- Closes the lower end of a lifting cylinder, holds the rod's seal and lets oil in above it.
- Datum: the barrel's lower end face, z = 0. The barrel has a 65 mm bore and is 76 mm outside.
- Rod: 60 mm, chromed, sliding through.
- Seal: 60 x 68 x 6 mm, lying from z = -9 to -3 mm, with pressure above it.
- O-ring: 66 x 2 mm, in a rebate 70 mm across and 1.5 mm deep in the barrel's lower end. The bush's flange presses it in and so seals the joint.
- Below: a steel seat at z = -12 mm, 76.1 mm across, carries the bush.
- Above: a separate guide liner stands on the bush at z = 20 mm. At the end of the stroke it presses down with up to 6.6 kN.
- An oil port comes through the barrel's wall at z = 12 mm.
- Oil at 20 bar. 400 a year.

The bush sits close round a chromed rod that it must never score, so it is CuSn12 bronze, turned from tube.

A flange, 76 mm across and 12 mm thick, fills the space between barrel and seat. Above it a 65.04 mm spigot is pressed 20 mm into the barrel.

The two sides of the seal differ on purpose. Below it, where pressure pushes it, a 60.4 mm land leaves only 0.2 mm a side for the rubber to creep into. Above it the bore opens to 61.6 mm. This ring passes 153 mm² of oil, far more than the 20 mm² of the 5 mm cross hole that meets the barrel's port.

The wider bore leaves a spigot wall of 1.7 mm. The liner's 6.6 kN loads its top edge with 6,600 / 301 = 22 MPa, which the bronze carries easily. The harder spot is the 3 mm web between the spigot's foot and the seal's groove, which takes the load 2.4 mm outwards to the groove's wall. It bends at 6,600 x 2.4 / (π x 68 x 3² / 6) = 49 MPa, a third of the bronze's yield of about 150 MPa. The seal's groove is cut from the flange's end, and a short lead on the spigot starts the press fit.

The part in OpenSCAD (millimetres):

```openscad
// Lift bush.

$fn = 192;

MAIN_D = 60;
LOWERING_Z = 894;
BARREL_OD = 76;
BARREL_BORE = 65;
BARREL_Z0 = 882;
LIFT_BUSH_L = 20;
LIFT_BUSH_FLANGE = 12;
BUSH_PORT_D = 5;
COLUMN_SEAL_D = 68;
COLUMN_SEAL_L = 6;
COLUMN_SEAL_Z = -9;

bore = MAIN_D / 2 + 0.8;
land = MAIN_D / 2 + 0.2;
r = BARREL_BORE / 2 + 0.02;
above = COLUMN_SEAL_Z + COLUMN_SEAL_L;

difference() {
    rotate_extrude()
        polygon([
            [land + 0.5, -LIFT_BUSH_FLANGE],
            [BARREL_OD / 2, -LIFT_BUSH_FLANGE],
            [BARREL_OD / 2, 0],
            [r, 0],
            [r, LIFT_BUSH_L - 1.5],
            [r - 0.2, LIFT_BUSH_L],
            [bore, LIFT_BUSH_L],
            [bore, above],
            [COLUMN_SEAL_D / 2, above],
            [COLUMN_SEAL_D / 2, COLUMN_SEAL_Z],
            [land, COLUMN_SEAL_Z],
            [land, 1 - LIFT_BUSH_FLANGE]
        ]);

    translate([0, 0, LOWERING_Z - BARREL_Z0])
        rotate([0, 90, 0])
            cylinder(d = BUSH_PORT_D, h = BARREL_OD);
}
```
